- **What it does:** clamps a cable gland to an enclosure wall from inside the box, and helps carry earth current into the wall.
- **Gland's entry thread:** M32 x 1.5, 10 mm long, measured from the shoulder that bears on the wall's outside. The first 1.1 mm is run-out; the last 1 mm is a lead chamfer.
- **Wall:** 0.5 to 5 mm thick, hole 32.2 to 32.5 mm. An earth tag may be added under the shoulder.
- **Loads:** 50 N m of tightening, then a 4.4 kN pull on the cable.
- **Tool:** adjustable spanner, already set to 42.4 mm for the rest of the gland.
- **Room:** 55 mm across.
- **Surroundings:** dry, -20 to +90 °C.
- **Quantity:** 100,000 a year.

A thin hexagon ring in brass CW617N does this job: bare brass conducts and does not rust. It is 42.4 mm across flats and 3.6 mm thick.

The thread's run-out sets the thin end of the wall range. A recess 0.4 mm deep and 33 mm across lets the nut come within 0.7 mm of the shoulder. A 0.5 mm wall therefore needs the earth tag. Going deeper would eat into the thread, which has 2.95 mm at full depth, just two turns. All of it stays engaged up to 5.6 mm of wall and tag together, so a 5 mm wall leaves 0.6 mm for the tag.

At friction 0.15, 50 N m pulls with 50 / (0.00024 + 0.15 × 0.0155 / cos 30° + 0.15 × 0.0193) = 8.6 kN, nearly twice the cable load. Over 211 mm² of thread that is 41 MPa in shear.

Hot stamping forms the hexagon with 3° draft and leaves little to cut. Both sides are then faced, and the ring is bored and threaded. The crown has a 15° chamfer out to the corners and a shallow countersink that costs only 0.25 mm of thread.

The part in build123d (millimetres):

```python
"""Locknut: z = 0 is the face that bears on the wall, +z is into the box."""

from math import radians, tan
from build123d import *

COUNTERSINK = 0.2  # beyond the major diameter of an inside thread
ACROSS_FLATS = 42.4  # at the parting of the dies
CORNER_D = 48  # over the blunted corners
DRAFT = 3
RIM_R = 25  # a radius beyond the hexagon's corners
ENTRY_D = 32  # IEC 60423 M32 x 1.5, without undercut as BS 6121-1:1989 asks
LOCKNUT_L = 3.6
LOCKNUT_FACE_D = 41.5
LOCKNUT_CHAMFER_ANGLE = 15  # from the crown, at the corners and into the thread
LOCKNUT_RECESS = 0.4  # clears the entry thread's run-out, down to a wall of 0.7
LOCKNUT_RECESS_D = 33


def rise(run, angle):
    return run * tan(radians(angle))


def hexagon(corner_d):
    with BuildSketch() as outline:
        RegularPolygon(ACROSS_FLATS / 2, 6, major_radius=False)
        Circle(corner_d / 2, mode=Mode.INTERSECT)
    return outline.sketch


with BuildPart() as locknut:
    extrude(hexagon(CORNER_D), LOCKNUT_L, taper=DRAFT)
    with BuildSketch(Plane.XZ):
        # Shallow chamfer from the flat ring out to the corners
        drop = rise(RIM_R - LOCKNUT_FACE_D / 2, LOCKNUT_CHAMFER_ANGLE)
        Polygon((LOCKNUT_FACE_D / 2, LOCKNUT_L), (RIM_R, LOCKNUT_L - drop),
                (RIM_R, LOCKNUT_L), align=None)
        # IEC 60423 M32 x 1.5, between the recess and a shallow countersink
        mouth_r, drop = ENTRY_D / 2 + COUNTERSINK, rise(COUNTERSINK, LOCKNUT_CHAMFER_ANGLE)
        Polygon((0, 0), (LOCKNUT_RECESS_D / 2, 0), (LOCKNUT_RECESS_D / 2, LOCKNUT_RECESS),
                (ENTRY_D / 2, LOCKNUT_RECESS), (ENTRY_D / 2, LOCKNUT_L - drop),
                (mouth_r, LOCKNUT_L), (0, LOCKNUT_L), align=None)
    revolve(axis=Axis.Z, mode=Mode.SUBTRACT)

result = locknut.part
```
